An intermediate gear is needed between two gears that share one axis, 11 mm from a fixed 2 mm steel pin. It must slow the drive 3:1 on the way in and 3:1 on the way out. Module 0.5, 20°.

Heights are along the pin, with 0 at this gear's lower end. The driver has 11 teeth with a profile shift of +0.3 module, from 3.4 to 7.1 mm. The driven wheel has 33 teeth with a shift of −0.3 module, from 0.85 to 3.35 mm. Above the driver's teeth sits a disc of 8 mm radius, its underside at 7.1 mm. Bosses on the housing stop the gear at −0.05 and at 8.1 mm.

It turns at about 790 rpm with 8 mN·m, and can see 30 mN·m for a moment if the toy stalls. There is grease but no other care for life. 200,000 a year.

Two steps of 3:1 mean a wheel of 33 teeth over a pinion of 11, in one moulding, so no joint has to carry torque between them. Acetal slides on the steel pin without a bush, and injection moulding forms both sets of teeth at once.

The stall load sits on the pinion: 30 / 2.75 = 11 N over 2.5 mm of tooth, about 25 MPa at the root, which acetal bears. The pinion's profile is shifted out and the wheel's in by the same 0.3, which thickens the small teeth and keeps the 11 mm centres.

The wheel lies from 4.0 to 6.5 mm, clear of the driven wheel below and the disc above by about 0.6 mm each. It is dished from above to a 1.4 mm web. A slim hub rises to 7.7 mm beside the disc and leaves some 0.4 mm of end play. The bore is 2.1 mm, and the gate sits in a notch in the hub, below its running face.

The part in CadQuery (millimetres):

```python
"""Lay gear. A wheel of 33 over a pinion of 11."""

import math
import cadquery as cq

SHAFT_D = 2
GEAR_PLAY = 0.1
MODULE, PRESSURE_ANGLE, THINNING = 0.5, 20, 0.06
LAY_PINION = (11, 0.3, 1, 1.35)
LAY_WHEEL = (33, -0.3, 1.1, 1.25)  # contact ratio 1.5, and 1.2 with all the bearings' play taken up
FACE = 2.5
LAY_HUB = 1.2
LAY_Z = 27.5
LAY_WHEEL_Z = 31.5
GATE_WELL_R, GATE_WELL = 0.65, 0.4  # the gates' stubs stay below the running faces


def bore(diameter, start, end, lead=0.2):
    """A hole with a lead-in at its start."""
    r = diameter / 2
    return (
        cq.Workplane("XZ")
        .polyline([(0, start), (r + lead, start), (r, start + 1.5 * lead), (r, end), (0, end)])
        .close()
        .revolve(360, (0, 0), (0, 1))
    )


def gate_notch(face):
    """Across the end of a hub that is too thin for a well."""
    return (
        cq.Workplane("XY", origin=(0, 0, face - GATE_WELL))
        .box(3, 2 * GATE_WELL_R, GATE_WELL + 0.2, centered=(False, True, False))
    )


def teeth(gear, start):
    """The outline of an involute gear at height start, with a tooth on +X."""
    count, shift, addendum, dedendum = gear
    pitch, angle = MODULE * count / 2, math.radians(PRESSURE_ANGLE)
    base, tip, root = pitch * math.cos(angle), pitch + MODULE * (addendum + shift), pitch - MODULE * (dedendum - shift)

    def flank_point(r, middle, way):
        roll = math.acos(min(base / r, 1))
        half = (MODULE * (math.pi / 2 + 2 * shift * math.tan(angle)) - THINNING) / (2 * pitch) + math.tan(angle) - angle - math.tan(roll) + roll
        return (r * math.cos(middle + way * half), r * math.sin(middle + way * half))

    low = max(base, root + 0.05)
    profile = cq.Workplane("XY", origin=(0, 0, start))
    for k in range(count):
        rise, fall = ([flank_point(r, k * math.tau / count, way) for r in (root, low, (low + tip) / 2, tip)] for way in (-1, 1))
        profile = profile.lineTo(*rise[0]) if k else profile.moveTo(*rise[0])
        profile = (
            profile.lineTo(*rise[1])
            .threePointArc(rise[2], rise[3])
            .lineTo(*fall[3])
            .threePointArc(fall[2], fall[1])
            .lineTo(*fall[0])
        )
    return profile.close()


def spur(gear, start, end, turn=0):
    return teeth(gear, start).extrude(end - start).rotate((0, 0, 0), (0, 0, 1), turn)


def dish(gear, top):
    """The recess that leaves a web inside the rim."""
    return cq.Workplane("XY", origin=(0, 0, top - 1.1)).circle(MODULE * gear[0] / 2 - 2).extrude(2.1)


low = LAY_WHEEL_Z - LAY_Z
hub = cq.Workplane("XY", origin=(0, 0, low + 1)).circle(2.2).extrude(FACE + LAY_HUB - 1)

result = (
    spur(LAY_WHEEL, low, low + FACE, 180 / LAY_WHEEL[0])
    .union(spur(LAY_PINION, 0, low + 0.5, 180 / LAY_PINION[0]))
    .cut(dish(LAY_WHEEL, low + FACE))
    .union(hub)
    .cut(bore(SHAFT_D + GEAR_PLAY, 0, 12))
    .cut(gate_notch(low + FACE + LAY_HUB))
)
```
